- Lower end fitting of the light upright bar on the right of a wearable back frame. It also anchors one harness strap.
- Datum: centre of the hip ball under the bar, on the bar's axis.
- Bar: 12 mm round, from 15 mm up, with an M4 cross thread at 86 mm that is reached from the rear.
- Hip socket: its top reaches 10 mm above the datum. Bar and foot rock ±30° over it.
- Hip belt: passes inward of the bar, with its top edge 48 mm above the datum. The strap's arm swings over it.
- Padded sleeve round the bar: starts at 135 mm, oval, 37 × 19 mm inside. Its middle is 1.5 mm behind and 3.5 mm outward of the bar's axis.
- Strap: 25 mm webbing, 1.5 mm thick, coming from above. It ends 21 mm in front of the axis, 30 mm inward and 79 mm up, and pulls upward with up to 100 N when tightened by hand.
- Indoors, up to 50 °C in storage.
- 10 a year.

The foot has to be slim at the socket and wide at the sleeve, with an arm for the strap, so I print it in PETG. It lies on its flat front face, which puts the strap's bar along the layers.

It starts 18 mm above the ball's centre, only 16 mm square. Rocked by 30°, its lowest corner is at 18 cos 30° − 8 sin 30° = 11.6 mm, clear of the socket. From there it widens to the sleeve's 41 × 23 mm outside, and a 15 mm spigot on top takes the sleeve.

The strap passes through a 27 mm wide slot in a 3 mm wing and round the strip above it, whose lower edge is rounded. That strip is 7 mm high. Its inward end hangs only on the ledge below the slot, so strip and ledge bend together as two cantilevers. They are about equally stiff, so the ledge takes 3/16 of the pull at the tip, and the strip's root is left with 100 N × 27 mm × 5/16 over 24.5 mm³, or 34 MPa at most. Printed PETG yields at about 45 MPa along its layers, so it carries a pull by hand, but with little to spare. A gusset backs the wing below the slot. The wing's underside is 69 mm up. Rocked forward by 30°, its front edge is at 69 cos 30° − 22.5 sin 30° = 48.5 mm, only just above the belt, so it must not be made any lower.

The bar runs in a 12.4 mm bore and is held by one M4 screw from the rear. A 6 mm wide window shows it.

The model, in FreeCAD:

```python
"""Stay foot. Narrows to the ball, and takes the end of the right lower strap; the bar shows in its window.

The origin is on the bar's axis, 80 mm below the ball's centre; x points to the rear, y outward and z up.
"""

import math
import FreeCAD as App
import Part
from FreeCAD import Vector


def polar(radius, angle, centre=(0, 0)):
    return (centre[0] + radius * math.cos(math.radians(angle)), centre[1] + radius * math.sin(math.radians(angle)))


def heading(a, b):
    return math.degrees(math.atan2(b[1] - a[1], b[0] - a[0]))


def cos(angle):
    return math.cos(math.radians(angle))


CLEAR = {2.5: 2.9, 3: 3.4, 4: 4.5, 5: 5.5, 6: 6.6}
STRAP_W, BUCKLE_BAR_D = 25, 3
POST_Y = 120
POST = 20
STAY_D = 12
STAY_FOOT = [(98, -8, 8, -8, 8, 6), (114, -9, 9, -9, 10, 6), (124, -22.5, 13, -10, 20, 6), (149, -22.5, 13, -10, 24, 6), (172, -22.5, 13, -17, 24, 8), (215, -10, 13, -17, 24, 11)]
STAY_HEAD = [(460, -10, 13, -10, 17, 11), (474, -10, 13, -10, 17, 3), (533, -10, 13, -10, 17, 3)]
STAY_SCREW, STAY_WINDOW, STAY_WINDOW_W = 166, (179, 203), 6
STAY_SLEEVE_T = 2
STAY_SPIGOT = 15
ANCHOR_Z, ANCHOR_H, ANCHOR_WALL, ANCHOR_NOSE = 146, 40, 5, 22.5
ANCHOR_BAR, ANCHOR_WING = (-21, 13), (3, 20)  # the strap's bar (x, z) and its wing stand high, to pass over the belt
SHOULDER_EDGES = [(46, 98), (46, 98), (52, 100), (52, 100), (52, 100), (38, 92), (73, 106)]  # inner and outer edges of the shoulder pad, from the spine; the strap hangs from the middle of the last pair


def line(a, b):
    return Part.LineSegment(Vector(*a), Vector(*b)).toShape()


def arc(a, middle, b):
    return Part.Arc(Vector(*a), Vector(*middle), Vector(*b)).toShape()


def placed_face(edges, plane):
    face = Part.Face(Part.Wire(edges))
    return face.transformed(plane.toMatrix())


def profile(corners, plane):
    """A polygon on a plane; a corner's third number rounds it."""
    area = sum(a[0] * b[1] - a[1] * b[0] for a, b in zip(corners, [*corners[1:], corners[0]]))
    corners = corners if area > 0 else corners[::-1]
    turns = []
    for before, corner, after in zip([corners[-1], *corners], corners, [*corners[1:], corners[0]]):
        way_in, way_out = heading(before, corner), heading(corner, after)
        angle = (way_out - way_in + 180) % 360 - 180
        radius = corner[2] if len(corner) > 2 else 0
        back = radius * abs(math.tan(math.radians(angle / 2)))
        middle = polar(math.copysign(radius / cos(angle / 2) - radius, angle), way_in + angle / 2 + 90, corner)
        turns.append((polar(-back, way_in, corner), middle, polar(back, way_out, corner)))
    edges = []
    for (start, middle, end), (next_start, _, _) in zip(turns, [*turns[1:], turns[0]]):
        if math.dist(start, end) > 1e-4:
            edges.append(arc(start, middle, end))
        if math.dist(end, next_start) > 1e-4:
            edges.append(line(end, next_start))
    return placed_face(edges, plane)


def slot(a, b, width, plane):
    way, radius = heading(a, b), width / 2
    a_left, a_end, a_right = [polar(radius, way + turn, a) for turn in (90, 180, 270)]
    b_right, b_end, b_left = [polar(radius, way + turn, b) for turn in (-90, 0, 90)]
    return placed_face([arc(a_left, a_end, a_right), line(a_right, b_right), arc(b_right, b_end, b_left), line(b_left, a_left)], plane)


def level(z):
    return App.Placement(Vector(0, 0, z), App.Rotation())


def facing_x(x):
    """Sketch (y, z), extrude along +x."""
    return App.Placement(Vector(x, 0, 0), App.Rotation(Vector(1, 1, 1), 120))


def block(xs, ys, zs):
    return Part.makeBox(xs[1] - xs[0], ys[1] - ys[0], zs[1] - zs[0], Vector(xs[0], ys[0], zs[0]))


def rectangle(xs, ys, corner=0):
    return [(x, y, corner) for x, y in ((xs[0], ys[0]), (xs[1], ys[0]), (xs[1], ys[1]), (xs[0], ys[1]))]


LOWER_STRAP_Y = sum(SHOULDER_EDGES[-1]) / 2
STAY_BORE, STAY_SLEEVE = STAY_D + 0.4, (STAY_FOOT[-1], STAY_HEAD[0])


def stay_section(z, front, rear, inner, outer, corner):
    return profile(rectangle((front, rear), (inner, outer), corner), level(z))


def stay_loft(sections):
    """A ruled loft, with true planes for its flat sides."""
    loft = Part.makeLoft([stay_section(*section).OuterWire for section in sections], True, True)
    faces = [Part.Face(face.OuterWire) if face.findPlane() else face for face in loft.Faces]
    solid = Part.makeSolid(Part.makeShell(faces))
    if solid.Volume < 0:
        solid.reverse()
    return solid.removeSplitter()


def sleeve_section(z, less=0):
    """The outside of the stay's sleeve at a height, or so far inside it."""
    (low, front, rear, inner, outer, _), (high, _, _, top_inner, top_outer, _) = STAY_SLEEVE
    width = outer - inner + (top_outer - top_inner - outer + inner) * (z - low) / (high - low)
    x, y = (front + rear) / 2, (inner + outer) / 2
    reach = (width - (rear - front)) / 2
    return slot((x, y - reach), (x, y + reach), rear - front - 2 * less, level(z))


def strap_wing():
    """Reaches inward from an anchor, with the bar that a lower strap is sewn round."""
    wide, nose, (bar_x, bar_z), (low, high) = POST / 2 + ANCHOR_WALL, -ANCHOR_NOSE, ANCHOR_BAR, ANCHOR_WING
    strap = POST_Y - LOWER_STRAP_Y
    slot_y = (strap - STRAP_W / 2 - 1, strap + STRAP_W / 2 + 1)
    wing = [(0, low), (0, ANCHOR_H / 2 - 11), (wide - 2, high, 2), (slot_y[1] + 4, high, 2), (slot_y[1] + 4, low, 2)]
    part = profile(wing, facing_x(nose)).extrude(Vector(BUCKLE_BAR_D, 0, 0))
    gusset = [(nose + 2, POST / 2 - 2), (-6, POST / 2 - 2), (-6, wide - 2), (nose + BUCKLE_BAR_D, slot_y[1] + 2), (nose + 2, slot_y[1] + 2)]
    part = part.fuse(profile(gusset, level(low)).extrude(Vector(0, 0, bar_z - 5 - low))).removeSplitter()
    part = part.cut(block((nose - 1, nose + 4), slot_y, (bar_z - 5, bar_z)))
    length = STRAP_W + 3
    bar = Part.makeCylinder(BUCKLE_BAR_D / 2 - 0.05, length, Vector(bar_x, strap - length / 2, bar_z), Vector(0, 1, 0))
    return part.fuse(bar).removeSplitter()


top = STAY_FOOT[-1][0] + STAY_SPIGOT
part = stay_loft(STAY_FOOT)
part = part.fuse(sleeve_section(top, STAY_SLEEVE_T).extrude(Vector(0, 0, -STAY_SPIGOT))).removeSplitter()
wing = strap_wing().mirror(Vector(0, 0, 0), Vector(0, 1, 0)).translated(Vector(0, 0, ANCHOR_Z))
part = part.fuse(wing).removeSplitter()
part = part.fuse(block((-ANCHOR_NOSE, -POST / 2), (-POST / 2 - ANCHOR_WALL, 0), [ANCHOR_Z + z for z in ANCHOR_WING])).removeSplitter()
part = part.cut(Part.makeCylinder(STAY_BORE / 2, 1000, Vector(0, 0, -500)))
part = part.cut(slot(*[(0, z) for z in STAY_WINDOW], STAY_WINDOW_W, facing_x(0)).extrude(Vector(POST, 0, 0)))
part = part.cut(Part.makeCylinder(CLEAR[4] / 2, POST, Vector(0, 0, STAY_SCREW), Vector(1, 0, 0)))

result = part.removeSplitter()
Part.show(result)
```
